A laser scanner and the middle of a bumper need one support at the nose of a cleaning robot. Datum: x from the middle, y from the drive axle toward the tail, z from the ground, in mm.

- Base plate above: underside at z 262, front edge at y −380.
- Scanner: hangs head down from a level face at z 200, 58 mm square about y −342, 170 g. Two M4 screws at x ±20, y −332.
- Bumper: rests on a face at y −378, M5 screws at x ±86, z 196. A touch at 0.1 m/s pushes it back with 55 N.
- Two 3 mm leads run forward at x 0 to 10, z 240 to 248.
- A brush motor behind reaches forward to y −297.
- The scan plane must stay level. Damp surroundings; 1,000 a year.

A tilt of 1 degree moves the scan plane 17 mm per metre, so the scanner's face should depend on as few steps as possible. I make the bracket from one 4 mm mild steel blank with a single bend: an upright wall, and a 64 mm wide shelf folded back from it at z 200. The shelf ends at y −312, 15 mm short of the motor.

The wall is 200 mm wide under the base plate. On each side a leg runs down to z 186 and carries a clinch nut for the bumper. Half the push on one leg gives 27.5 × 66 = 1,815 N mm at the top. Over a root 84 mm wide that is about 8 MPa, so stiffness rules here and not strength.

A gap 32 mm wide and 28 mm high, open to the top, lets the leads through. The bracket is laser cut, bent, welded to the plate and powder coated.

CAD program (CadQuery, mm):

```python
"""Nose bracket."""

import cadquery as cq

SIDES = (1, -1)
NOSE_SCREW = (86, 196)
PLATE = 4
PLATE_Z = 262
NOSE_Y = -378
CLINCH = {4: (5.4, 7.9, 2), 5: (6.4, 8.7, 2), 6: (8.7, 11, 4), 8: (10.5, 12.7, 5.5)}  # self-clinching nuts: hole, outside, height
M5_NUT = CLINCH[5][0]
SCANNER_Y, SCANNER_Z, SCANNER_HOLES = -342, 200, 40
SCANNER_SCREWS = [(s * SCANNER_HOLES / 2, SCANNER_Y + 10) for s in SIDES]
LEAD_Z = 248


def both(points):
    """A symmetric outline from its half at +x."""
    return [*points, *((-x, z) for x, z in reversed(points))]


foot, bend = NOSE_SCREW[1] - 10, SCANNER_Z + 12
notch = LEAD_Z - 14

# Upright plate, with its lower corners and the notch rounded
plate = (
    cq.Workplane("XZ", origin=(0, NOSE_Y + PLATE, 0))
    .polyline(both([(16, notch), (16, PLATE_Z), (100, PLATE_Z), (100, foot), (66, foot), (44, bend + 2)]))
    .close()
    .extrude(PLATE)
    .edges("|Y")
    .filter(lambda e: round(e.Center().z, 3) in (foot, notch))
    .fillet(6)
)

# Bent shelf for the scanner
shelf = (
    cq.Workplane("YZ", origin=(-32, 0, 0))
    .polyline([
        (NOSE_Y, bend + 2),
        (NOSE_Y, SCANNER_Z),
        (SCANNER_Y + 30, SCANNER_Z),
        (SCANNER_Y + 30, SCANNER_Z + PLATE),
        (NOSE_Y + PLATE, SCANNER_Z + PLATE),
        (NOSE_Y + PLATE, bend + 2),
    ])
    .close()
    .extrude(64)
    .edges("|X")
    .edges(cq.selectors.NearestToPointSelector((0, NOSE_Y, SCANNER_Z)))
    .fillet(2 * PLATE)
    .edges("|X")
    .edges(cq.selectors.NearestToPointSelector((0, NOSE_Y + PLATE, SCANNER_Z + PLATE)))
    .fillet(PLATE)
)

nose_holes = (
    cq.Workplane("XZ", origin=(0, NOSE_Y, 0))
    .pushPoints([(s * NOSE_SCREW[0], NOSE_SCREW[1]) for s in SIDES])
    .circle(M5_NUT / 2)
    .extrude(-PLATE)
)
scanner_holes = (
    cq.Workplane("XY", origin=(0, 0, SCANNER_Z))
    .pushPoints(SCANNER_SCREWS)
    .circle(4.5 / 2)
    .extrude(PLATE)
)

result = plate.union(shelf).cut(nose_holes).cut(scanner_holes)
```
